This part joins a ratchet wrench's head to its sliding handle. Measure x along the handle from the drive axis and z up from its centreline.

- Gear: 40.8 mm diameter, z −7.9 to +11.9; hub 35.85 mm above, flush at +17.
- Two pawls slide on a wall of 15 mm radius about x 17, pushing with 83 kN.
- Lever stem: 7.85 mm, at x 33; paddle above z 14.7, reach 24.7 mm, swing ±32°.
- Switch plate on the stem: 24.2 mm, z −7.9 to −6.4. Its 5 mm ear, at radius 11.4, stops the swing. Its beak sweeps radius 9.9 up to z 0.5, against a sprung 7 mm ball at x 43.3, z −1.5.
- Cover: z −8 to −14; M5 countersunk screws from above at x 19, y ±21.5.
- Handle tube: bore 24 mm. Its 5 mm lock ball (x 90, above) needs six stops 75 mm apart; its 6 mm guide ball (x 100, below) prevents twist.

Proof torque is 1,412 N m both ways, by hand at x 903. Outdoor use; 6,000 a year.

The neck carries nearly the whole proof torque, so head and shank are one 42CrMo4 forging with no joint. The round form falls away from a middle parting plane, and the tail ends in a cone for draft.

The shank is 23.8 mm, 0.2 mm under the tube's bore. Bending where the neck ends is about 1,286 N m / 1,323 mm³ = 970 MPa, so I harden to 42–48 HRC, which yields near 1,300 MPa. Dimples on top and a closed groove below lie on the neutral axis. The groove runs 0.5 mm past each end position, so the lock ball can seat there.

The head is 66 mm wide. Gear, pawl and switch pockets are all milled from the underside. The detent hole slants 15°, so a drill can enter through the same opening. An arc slot stops the plate's ear at 32°. The wall between pawl pocket and screw hole is 3.9 mm, the spot to watch in proof tests. Fitting faces are ground and the outside is chromed.

CAD program (CadQuery, mm):

```python
"""Body."""

import math
import cadquery as cq

HEAD_R, TOP, UNDER = 33, 17, -14
SHANK_D = 23.8
SHANK_END, TAIL_ANGLE = 565, 30
CENTRE_D, CENTRE_SINK, CENTRE_DEPTH = 3, 8, 8  # centre hole in the tail
NECK = [(35, 31.5, 16), (46, 21, 25), (71, SHANK_D / 2, 55)]  # corners of the outline: x, radius, blend
HUB_D, PLAY = 36, 0.1
PIVOT_X, RECESS_Z, RECESS_R, RECESS_ANGLE = 33, 14.5, 10, 28
SCREW_X = 19
SCREW_Y = 21.5
SINK_D = 10.6
SCREW_HOLE = 5.3
CEILING, COVER_Z, GEAR_POCKET_D = 12, -8, 41.4
PAWL_X, PAWL_R = 17, 15  # centre and radius of the pawl's wall
STEM_D, STEM_LEAD, SWITCH_Z, SLOT_W, SLOT_ANGLE = 8, 0.3, -6.2, 6, 29.5
DETENT_BORE = 7.2
DETENT_DEPTH = 18
DETENT_X, DETENT_Z, DETENT_SLANT = 43.3, -1.5, 15  # the ball's centre; its hole is drilled aslant through the open underside
STOPS, STOP_PITCH, OVERRUN = 6, 75, 0.5  # the groove runs past the first and last length, so that the lock ball seats there
COVER_R = 26
COVER_PLAY = 0.05
COVER = [(0, 0, COVER_R), (SCREW_X, -20, 7), (PIVOT_X, 0, 16.5), (SCREW_X, 20, 7)]  # circles that its outline goes round
SWITCH_R = 12.1
SWITCH_PLAY = 0.3
EAR_R = 11.4
CAM_TOP = 0.5
BEAK_R = 10.2
NOSE_D = 30
LOCK_X, LOCK_D, GUIDE_X, GUIDE_D = 90, 5, 100, 6
CHANNEL_DEPTH = 1
LOCK_Z, GUIDE_Z = (NOSE_D - LOCK_D) / 2 - PLAY, (NOSE_D - GUIDE_D) / 2 + CHANNEL_DEPTH
DIMPLE_Z = LOCK_Z - LOCK_D / math.sqrt(2)
REACH = (STOPS - 1) * STOP_PITCH
SCREWS = [(SCREW_X, SCREW_Y), (SCREW_X, -SCREW_Y)]
DIMPLES = [LOCK_X + k * STOP_PITCH for k in range(STOPS)]
CAM_POCKET_R, CAM_POCKET_Z = BEAK_R + PLAY, CAM_TOP + 3 * PLAY
POINT = 0.3  # length of a drill's point, in diameters


def polar(r, angle, x=0, y=0):
    return x + r * math.cos(math.radians(angle)), y + r * math.sin(math.radians(angle))


def rod(d, z0, z1, at=(0, 0)):
    """A cylinder along z."""
    return cq.Workplane("XY", origin=(*at, z0)).circle(d / 2).extrude(z1 - z0)


def ball_track(d, x0, x1, z):
    """The room that a ball needs to roll from x0 to x1."""
    r, way = d / 2, x1 - x0
    bend = r * math.sqrt(0.5)
    return (
        cq.Workplane("XZ", origin=(x0, 0, z))
        .moveTo(-r, 0)
        .threePointArc((-bend, bend), (0, r))
        .lineTo(way, r)
        .threePointArc((way + bend, bend), (way + r, 0))
        .close()
        .revolve(360, (0, 0, 0), (1, 0, 0))
    )


def tangents(circles):
    """The straight sides of the outline round circles (x, y, r), given anticlockwise."""
    sides = []
    for (x0, y0, r0), (x1, y1, r1) in zip(circles, circles[1:] + circles[:1]):
        normal = math.degrees(math.atan2(y1 - y0, x1 - x0) - math.acos((r0 - r1) / math.hypot(x1 - x0, y1 - y0)))
        sides.append((polar(r0, normal, x0, y0), polar(r1, normal, x1, y1)))
    return sides


def pear(circles, z, grow=0):
    sides = tangents([(x, y, r + grow) for x, y, r in circles])
    outline = cq.Workplane("XY", origin=(0, 0, z)).moveTo(*sides[0][0])
    for (_, b), (c, _) in zip(sides, sides[1:] + sides[:1]):
        outline = outline.lineTo(*b).tangentArcPoint(c, relative=False)
    return outline.close()


def recess_outline():
    nose = PIVOT_X - RECESS_R / math.sin(math.radians(RECESS_ANGLE))
    corners = [(nose, 0), polar(80, -RECESS_ANGLE, nose), polar(80, RECESS_ANGLE, nose), (nose, 0)]
    return cq.Sketch().polygon(corners).vertices("<X").fillet(RECESS_R).reset()


def body_blank(neck=NECK):
    """Head, neck and shank, round about x; the tail is a cone, for the draft of the dies."""
    lean = math.degrees(math.acos(HEAD_R / math.hypot(*neck[0][:2])) + math.atan2(neck[0][1], neck[0][0]))
    outline = cq.Sketch().arc((-HEAD_R, 0), polar(HEAD_R, (lean + 180) / 2), polar(HEAD_R, lean))
    for x, y, _ in neck:
        outline = outline.segment((x, y))
    outline = (
        outline.segment((SHANK_END - neck[-1][1] * math.tan(math.radians(TAIL_ANGLE)), neck[-1][1]))
        .segment((SHANK_END, 0))
        .close()
        .assemble()
    )
    for x, y, r in neck:
        outline = outline.reset().vertices(cq.selectors.NearestToPointSelector((x, y, 0))).fillet(r)
    return cq.Workplane("XY").placeSketch(outline.reset()).revolve(360, (0, 0, 0), (1, 0, 0))


body = (
    body_blank()
    .copyWorkplane(cq.Workplane("YZ", origin=(SHANK_END, 0, 0)))
    .pushPoints([(0, 0)])
    .cskHole(CENTRE_D, CENTRE_SINK, 90, CENTRE_DEPTH)
)
body = body.intersect(
    cq.Workplane("XY", origin=(0, 0, UNDER)).box(2 * SHANK_END, 3 * HEAD_R, TOP - UNDER, centered=(True, True, False))
)
body = body.cut(cq.Workplane("XY", origin=(0, 0, RECESS_Z)).placeSketch(recess_outline()).extrude(TOP))

# Seat of the cover, pockets of gear, pawls and switch plate, hole for the detent
body = body.cut(pear(COVER, COVER_Z, COVER_PLAY).extrude(-TOP))
body = body.cut(rod(GEAR_POCKET_D, COVER_Z, CEILING).union(rod(2 * PAWL_R, COVER_Z, CEILING, (PAWL_X, 0))))

slot_in, slot_out = EAR_R - SLOT_W / 2, EAR_R + SLOT_W / 2
slot = (
    cq.Workplane("XY", origin=(PIVOT_X, 0, COVER_Z))
    .moveTo(*polar(slot_out, -SLOT_ANGLE))
    .threePointArc((slot_out, 0), polar(slot_out, SLOT_ANGLE))
    .threePointArc(polar(SLOT_W / 2, SLOT_ANGLE + 90, *polar(EAR_R, SLOT_ANGLE)), polar(slot_in, SLOT_ANGLE))
    .threePointArc((slot_in, 0), polar(slot_in, -SLOT_ANGLE))
    .threePointArc(polar(SLOT_W / 2, -SLOT_ANGLE - 90, *polar(EAR_R, -SLOT_ANGLE)), polar(slot_out, -SLOT_ANGLE))
    .close()
    .extrude(SWITCH_Z - COVER_Z)
)
body = body.cut(rod(2 * (SWITCH_R + SWITCH_PLAY), COVER_Z, SWITCH_Z, (PIVOT_X, 0)).union(slot))
body = body.cut(rod(2 * CAM_POCKET_R, COVER_Z, CAM_POCKET_Z, (PIVOT_X, 0)))

detent = (
    cq.Workplane("XZ", origin=(DETENT_X, 0, DETENT_Z))
    .transformed(rotate=(0, 0, DETENT_SLANT))
    .polyline(
        [
            (-DETENT_DEPTH, 0),
            (-DETENT_DEPTH, DETENT_BORE / 2),
            (DETENT_DEPTH, DETENT_BORE / 2),
            (DETENT_DEPTH + POINT * DETENT_BORE, 0),
        ]
    )
    .close()
    .revolve(360, (0, 0, 0), (1, 0, 0))
)
body = body.cut(detent)
body = body.cut(rod(HUB_D, 0, TOP))
body = (
    body.copyWorkplane(cq.Workplane("XY", origin=(0, 0, RECESS_Z)))
    .pushPoints([(PIVOT_X, 0)])
    .cskHole(STEM_D, STEM_D + 2 * STEM_LEAD, 90, 2 * TOP)
)
body = (
    body.copyWorkplane(cq.Workplane("XY", origin=(0, 0, TOP)))
    .pushPoints(SCREWS)
    .cskHole(SCREW_HOLE, SINK_D, 90, 2 * TOP)
)

# Dimples for the lock ball and closed groove for the guide ball
dimple = cq.Solid.makeCone(0, LOCK_D, LOCK_D)
body = body.cut(
    cq.Workplane("XY", origin=(0, 0, DIMPLE_Z))
    .pushPoints([(x, 0) for x in DIMPLES])
    .eachpoint(lambda loc: dimple.moved(loc))
)
body = body.cut(ball_track(GUIDE_D, GUIDE_X - OVERRUN, GUIDE_X + REACH + OVERRUN, PLAY - GUIDE_Z))

result = body
```
